Holds and cools the two boards of a drone's video transmitter; 10,000 a year. Datum: centre of the underside, x left, y rear, z up, mm.
- Cover: 33.5 square, stays 0.1 above the rim at z 10.7, so that its bosses clamp the power board.
- Frame plate: upper face z −0.5, with a window of 17 x 24 (x by y) under the middle of the fins.
- M2 screws on a 25.5 square, from below and above.
- Video board: a cross of 29.4 x 20.4 and 19.2 x 30.6 (x by y), centred at x 0.6, underside z 4.8. Power board: 30.6 square, with a tongue 11.3 wide at x 2 that reaches y −16.4 in the front opening; underside z 9.
- Chips under the video board: 3 W, 11 square, down to z 3.5, at (1, −2.4); 2 W, 5 square, down to z 3.9, at (−6.6, 7.4). Their 1 mm pads (10 square, 3 W/mK; 5 square, 6 W/mK) need 0.3 squeeze.
- Boards and camera together draw 2.1 A at 3.3 V, which the power board makes from 9 V; pads lead its heat into the cover.
- M1.6 screws at (0, 9.4), (−8, −2).
- Openings, width and sill: front x 2, 11.4/7.6; rear, 7.4/5.6 and 11.5/9.9; right y −2, 2.2/5.3; right y −7.6, 6/8.1.
- Right: 1.8 button, y 5.5, z 7.6. Left: USB-C socket 8.94 x 3.2, y −0.6, z 3.2.
- Air up to 35 °C.

Seven watts in a closed box call for metal, and fins, bosses and walls in one piece at this volume call for die casting. I use aluminium A380 and paint it. Milling it all from solid would waste most of the block.

Walls are 1.05 mm, but only 0.75 mm at the recess in the front wall. The floor under the chips is 1 mm thick, with fins below it at 2.36 mm pitch. Two raised bosses, at z 2.8 and 3.2, leave 0.7 mm for each pad. The rise across the pads is then 3 x 0.0007 / (3 x 0.0001) = 7 K for the large chip and 2 x 0.0007 / (6 x 0.000025) = 9 K for the small one.

From the housing to the air, the heat needs wind. The two chips' 5 W are not all of it: 2.1 A at 3.3 V make 6.9 W, the converter loses about 0.8 W more, and the camera takes about 0.7 W away, which leaves 7 W. Walls and cover offer about 0.0027 m², as the underside lies close to the frame plate. In flight, at 10 m/s and about 70 W/m²K, 7 W heat them by 7 / (70 x 0.0027) = 37 K, to 72 °C. In still air, at about 17 W/m²K with radiation, it would be 7 / (17 x 0.0027) = 153 K. The frame plate draws off some of that, but even half would bring the housing to over 110 °C, which burns a hand. I therefore ask the designer of the transmitter's program to drop both boards to standby, 0.8 W together at most, when the housing reaches 60 °C with the pilot's arming switch off, or with the motors shut off by the flight controller for a lost radio link. At about 15 W/m²K, as the rise is small, that leaves 0.8 / (15 x 0.0027) = 20 K, or 55 °C, which a hand bears for a moment. Switching to arm must wake the boards and keep them awake, however hot the housing still is; if standby went by the stopped motors, it would cut in again before take-off. I ask the flight controller's designer to pass the switch's state and any such shut-off to the transmitter, and to keep the motors locked at each arming until the picture is back. Once they run, a lost picture must not stop them. If the flight controller's messages break off, the transmitter must go by the last one, as standby in flight, with the housing at 72 °C, would blind the pilot; before the first one, the switch counts as off. After a landing the housing stays hot for some minutes, so I ask the manual's writer to warn against touching it. A craft that stands armed, or whose messages broke off while it was armed, can still reach over 110 °C, so the manual must also tell the pilot to arm only for take-off, and to disarm and unplug the battery straight after a landing or crash.

Four corner posts rise to z 9. They carry the power board and take the M2 screws from both ends; the video board's cross shape fits between them.

The open notches are cast, with flanks leaning 3 degrees so that the die halves can shut on them. The USB port, the button's 2 mm hole, the vent slots in three walls and the 0.3 mm recess in the front wall are milled afterwards.

CAD program (CadQuery, mm):

```python
"""Transmitter housing."""

import cadquery as cq
from math import radians, tan

SIDES = (1, -1)
CORNERS = [(1, -1), (-1, -1), (-1, 1), (1, 1)]  # front left, front right, rear right, rear left
M2 = 2
M16 = 1.6
STACK_PITCH = 25.5  # the usual square of video units and control boards
STACK = [(sx * STACK_PITCH / 2, sy * STACK_PITCH / 2) for sx, sy in CORNERS]
TX_W = 33.5
TX_H = 13
TX_R = 3.8
TX_SEAM = 10.7
TX_WALL, TX_DRAFT, CORE_DRAFT, CAST_R = 1.05, 1, 2, 0.5
NOTCH_DRAFT = 3  # the die's halves shut on each other along the notches' flanks
FIN_TOP, FIN_KNEE, FIN_SLOPE, FIN_R = 3.8, 1.7, 50, 5
FIN_PITCH, FIN_GAP, FIN_GAPS, SIDE_GAP_YS = 2.36, 1.35, 10, (10.6, 12.96)
LEDGE_Z, TUB_W, TUB_R, TUB_Z, POST_Z, POST_IN = 4.8, 24.6, 5, 2.6, 9, 10.6
HEAT_BOSS, HEAT_BOSS_H = 10.4, 0.2
RESTS, REST_D, REST_H = [(x, s * 13.9) for x in (-6.5, 8.4) for s in SIDES], 2.2, 0.2  # keep the video board's tracks off the metal
USB_Y, USB_W, USB_H, USB_L, USB_BOSS_W, USB_BOSS_Z = -0.6, 8.94, 3.2, 7.3, 11.6, 0.4  # USB-C receptacle
USB_RELIEF_W = 12.8
USB_RELIEF_H = 0.6
USB_Z, USB_PORT = LEDGE_Z - USB_H / 2, (USB_W + 0.3, USB_H + 0.3)
VENT_W, VENT_Z, VENT_L, VENT_DEPTH, VENT_PITCH = 1, 7.7, 3.8, 1.6, 1.77
LEFT_VENTS = [(k - 7) * VENT_PITCH for k in range(15)]
FRONT_VENTS = [-11.1 + k * VENT_PITCH for k in range(4)] + [10.4 + k * VENT_PITCH for k in range(2)]
REAR_VENTS = [s * (7.1 + k * VENT_PITCH) for s in SIDES for k in range(4)]
PANEL_X, PANEL_W, PANEL_Z, PANEL_DEPTH = -8.5, 8, 5, 0.3
SOCKET_X = 2
NOTCH_W, NOTCH_Z = 11.4, 7.6
CAMERA_LEAD_Y, HARNESS_Y, BUTTON_Y, BUTTON_Z, BUTTON_D = -2, -7.6, 5.5, 7.6, 1.8  # in the right wall
LEAD_NOTCH, HARNESS_NOTCH, COAX_NOTCH, CARD_NOTCH = (2.2, 5.3), (6, 8.1), (7.4, 5.6), (11.5, 9.9)  # width, sill
PLUG_SCREWS = [(0, 9.4), (-8, CAMERA_LEAD_Y)]  # x and y of the M1.6 screws
PROCESSOR_AT = (1, -2.4)
RADIO_AT, RADIO_W, RADIO_H = (-6.6, 7.4), 5, 0.9  # beside the processor, on a boss of the finned floor
PAD_SQUEEZE = 0.3
RADIO_PAD = (5, 5, 1)


def rounded(width, height, radius):
    return cq.Sketch().rect(width, height).vertices().fillet(radius)


def drafted(sketch, z, end_z, taper, at=(0, 0)):
    return cq.Workplane("XY", origin=(*at, z)).placeSketch(sketch).extrude(end_z - z, taper=taper)


def cones(points, z, bottom_radius, top_radius, height):
    cone = cq.Solid.makeCone(bottom_radius, top_radius, height)
    return cq.Workplane("XY", origin=(0, 0, z)).pushPoints(points).eachpoint(lambda loc: cone.moved(loc), True)


TX_IN = TX_W / 2 - TX_WALL
RADIO_BOSS_TOP = LEDGE_Z - RADIO_H - RADIO_PAD[2] + PAD_SQUEEZE
WALLS = {"front": cq.Plane((0, -TX_W / 2, 0), (1, 0, 0), (0, -1, 0)), "left": cq.Plane((TX_W / 2, 0, 0), (0, 1, 0), (1, 0, 0)),
         "rear": cq.Plane((0, TX_W / 2, 0), (-1, 0, 0), (0, 1, 0)), "right": cq.Plane((-TX_W / 2, 0, 0), (0, -1, 0), (-1, 0, 0))}
VENTS = {"front": FRONT_VENTS, "left": LEFT_VENTS, "rear": REAR_VENTS}
NOTCHES = [("front", SOCKET_X, NOTCH_W, NOTCH_Z), ("rear", 0, *COAX_NOTCH), ("rear", 0, *CARD_NOTCH),
           ("right", -CAMERA_LEAD_Y, *LEAD_NOTCH), ("right", -HARNESS_Y, *HARNESS_NOTCH)]

lean, knee = tan(radians(CORE_DRAFT)), TX_W - 0.4
shrink = (FIN_TOP - FIN_KNEE) * tan(radians(TX_DRAFT))
case = (
    drafted(rounded(TX_W, TX_W, TX_R), TX_SEAM, FIN_TOP, TX_DRAFT)
    .union(drafted(rounded(knee, knee, FIN_R), FIN_TOP, FIN_KNEE, TX_DRAFT))
    .union(drafted(rounded(knee - 2 * shrink, knee - 2 * shrink, FIN_R - shrink), FIN_KNEE, 0, FIN_SLOPE))
)

# Gaps between the fins: along the craft, and across at the sides
gap = [(-FIN_GAP / 2, 0), (FIN_GAP / 2, 0), (FIN_GAP / 2 - FIN_TOP * lean, FIN_TOP), (FIN_TOP * lean - FIN_GAP / 2, FIN_TOP)]
gaps = cq.Sketch().rarray(FIN_PITCH, 1, FIN_GAPS, 1).polygon([*gap, gap[0]])
case = (
    case.cut(cq.Workplane("XZ").placeSketch(gaps).extrude(TX_W / 2, both=True))
    .cut(
        cq.Workplane("XY")
        .pushPoints([(sx * TX_IN, sy * y) for sx, sy in CORNERS for y in SIDE_GAP_YS])
        .rect(3, FIN_GAP)
        .extrude(FIN_TOP, taper=CORE_DRAFT)
    )
    .cut(
        cq.Workplane("XY")
        .rarray(STACK_PITCH + 2.5, 1, 2, 1)
        .rect(FIN_GAP + 1, 2 * SIDE_GAP_YS[0] - 3.4)
        .extrude(FIN_TOP, taper=CORE_DRAFT)
    )
)

case = (
    case.union(drafted(rounded(2 * TX_IN, 2 * TX_IN, FIN_R - 0.5), FIN_TOP, FIN_TOP - REST_H, CORE_DRAFT))
    .union(drafted(rounded(TUB_W + 2, TUB_W + 2, TUB_R + 1), FIN_TOP, TUB_Z - 1, CORE_DRAFT))
    .union(drafted(cq.Sketch().rect(USB_L + 2.5, USB_BOSS_W), FIN_TOP, USB_BOSS_Z, TX_DRAFT,
                   (knee / 2 - (USB_L + 2.5) / 2 - 0.05, USB_Y)))
    .union(drafted(cq.Sketch().rect(4.4, USB_RELIEF_W + 1.6), FIN_TOP, LEDGE_Z - USB_RELIEF_H - TX_WALL, TX_DRAFT,
                   (TX_IN - 2, USB_Y)))
    .union(cones(STACK, 0, M2, M2 + 0.1, FIN_TOP))
)

# The room for the boards, with a post in each corner
room = (
    cq.Sketch()
    .rect(2 * TX_IN - 0.06, 2 * POST_IN)
    .rect(2 * POST_IN, 2 * TX_IN - 0.06)
    .clean()
    .vertices(cq.selectors.BoxSelector((-POST_IN - 1, -POST_IN - 1, -1), (POST_IN + 1, POST_IN + 1, 1)))
    .fillet(M2)
    .reset()
    .vertices("<X or >X or <Y or >Y")
    .fillet(0.8)
)
case = (
    case.cut(drafted(rounded(2 * TX_IN, 2 * TX_IN, TX_R - 1.2), TX_SEAM, POST_Z, TX_DRAFT))
    .cut(drafted(room, POST_Z, LEDGE_Z - REST_H, TX_DRAFT + 0.5))
    .union(cones(RESTS, LEDGE_Z - REST_H, REST_D / 2 + 0.05, REST_D / 2, REST_H))
    .cut(drafted(rounded(TUB_W, TUB_W, TUB_R), LEDGE_Z, TUB_Z, CORE_DRAFT))
)
case = case.faces(cq.selectors.NearestToPointSelector((0, 0, TUB_Z))).edges().fillet(CAST_R)

case = case.cut(
    drafted(rounded(USB_L + 0.4, USB_W + 0.7, 0.5), LEDGE_Z, LEDGE_Z - USB_H - 0.15, CORE_DRAFT,
            (TX_IN - 0.15 - (USB_L + 0.4) / 2, USB_Y))
).cut(
    drafted(rounded(USB_L, USB_RELIEF_W, 0.5), LEDGE_Z, LEDGE_Z - USB_RELIEF_H, CORE_DRAFT,
            (TX_IN - 0.4 - USB_L / 2, USB_Y))
)

radio_foot, radio_top = [rounded(RADIO_W + 2 * grow, RADIO_W + 2 * grow, 1 + grow) for grow in (0.2, 0.1)]
radio_boss = (
    cq.Workplane("XY", origin=(*RADIO_AT, TUB_Z))
    .placeSketch(radio_foot, radio_top.moved(cq.Location(cq.Vector(0, 0, RADIO_BOSS_TOP - TUB_Z))))
    .loft()
)
case = (
    case.union(radio_boss)
    .union(drafted(rounded(HEAT_BOSS, HEAT_BOSS, 1), TUB_Z, TUB_Z + HEAT_BOSS_H, 10, PROCESSOR_AT))
    .union(cones(PLUG_SCREWS, TUB_Z, M16 + 0.3, M16 + 0.15, LEDGE_Z - TUB_Z))
    .union(cones(PLUG_SCREWS, 0, FIN_PITCH * 0.85, FIN_PITCH * 0.85 + 0.1, TUB_Z))
)

for wall, x, width, sill in NOTCHES:
    flare = (TX_SEAM - sill) * tan(radians(NOTCH_DRAFT))
    case = case.cut(
        cq.Workplane(WALLS[wall])
        .polyline([(x - width / 2, sill), (x + width / 2, sill), (x + width / 2 + flare, TX_SEAM), (x - width / 2 - flare, TX_SEAM)])
        .close()
        .extrude(-VENT_DEPTH)
    )

for wall, places in VENTS.items():
    case = case.cut(
        cq.Workplane(WALLS[wall])
        .pushPoints([(x, VENT_Z) for x in places])
        .slot2D(VENT_L, VENT_W, 90)
        .extrude(-VENT_DEPTH)
    )

panel = rounded(PANEL_W, TX_H - PANEL_Z, VENT_W / 2).moved(cq.Location(cq.Vector(PANEL_X, (PANEL_Z + TX_H) / 2, 0)))
case = (
    case.cut(cq.Workplane(WALLS["front"]).placeSketch(panel).extrude(-PANEL_DEPTH))
    .cut(cq.Workplane(WALLS["left"]).pushPoints([(USB_Y, USB_Z)]).slot2D(*USB_PORT).extrude(-VENT_DEPTH))
    .cut(cq.Workplane(WALLS["right"]).pushPoints([(-BUTTON_Y, BUTTON_Z)]).circle(BUTTON_D / 2 + 0.1).extrude(-VENT_DEPTH))
    .cut(cq.Workplane("XY").pushPoints(STACK).circle(M2 / 2).extrude(TX_H, both=True))
    .cut(cq.Workplane("XY").pushPoints(PLUG_SCREWS).circle(M16 / 2).extrude(TX_H, both=True))
)

result = case
```
